- Carries two coiled lines, 7 and 8 mm thick, that wind round a robot's wrist above the gripper.
- Datum: the wrist's axis. The tray lies on the gripper's top plate and turns with it. The plate is 230 mm in x by 300 mm in y, with a tongue 220 mm wide that runs out to x = 235.
- As the wrist turns half a turn each way, the coil's mean radius changes between 99 and 131 mm. The two lines lie side by side, 8.8 mm apart.
- A flange 180 mm in diameter comes down through the middle onto the plate.
- The plate's frame is held by M8 screws with 16 mm washers at (±90, ±130).
- A valve block stands from x = 170 outward.
- Every gram here is lifted with each bag. Bran dust.
- 60 a year.

When the coil opens, its outer line reaches about 140 mm from the axis, but on the side away from the tongue the gripper's plate ends at 115 mm. Something has to carry the lines over that edge. A flat ring of 2 mm aluminium is enough, laser-cut, and the lines slide on its smooth face. It weighs about 0.2 kg.

The ring is 290 mm across outside, which leaves 5 mm beyond the open coil and 25 mm before the valve block. Its 184 mm opening clears the flange by 2 mm all round.

Four ears, 20 mm wide, reach out to the frame's own M8 screws, so the tray needs none of its own. The washers there stay 150 mm or more from the axis, and the moving lines cannot catch on them.

The model, in OpenSCAD:

```openscad
// Coil tray.
// The coiled leads lie on it, and open and close on it as the wrist turns.

$fn = 96;

LID_T = 2;
TOOL_D = 180;
BEAM_BOLT_X = 90;
COIL_TRAY_D = 290;
BEAM_Y = 130;
CLEAR_8 = 9;
eps = 0.01;

function corners(dx, dy) = [for (x = [-dx / 2, dx / 2], y = [-dy / 2, dy / 2]) [x, y]];

BEAM_BOLTS = corners(2 * BEAM_BOLT_X, 2 * BEAM_Y);

module hole(d, a, b, at = [[0, 0]]) {
    for (p = at)
        translate([p[0], p[1], a - eps])
            cylinder(d = d, h = b - a + 2 * eps);
}

module oblong(length, width, at = [0, 0], angle = 0) {
    translate(at)
        rotate(angle)
            hull()
                for (side = [-1, 1])
                    translate([side * (length - width) / 2, 0])
                        circle(d = width);
}

module coil_tray() {
    difference() {
        linear_extrude(LID_T)
            difference() {
                union() {
                    circle(d = COIL_TRAY_D, $fn = 360);
                    for (p = BEAM_BOLTS)
                        oblong(60, 20, [p[0], p[1] - sign(p[1]) * 20], 90);
                }
                circle(TOOL_D / 2 + 2, $fn = 360);
            }
        hole(CLEAR_8, 0, LID_T, BEAM_BOLTS);
    }
}

coil_tray();
```
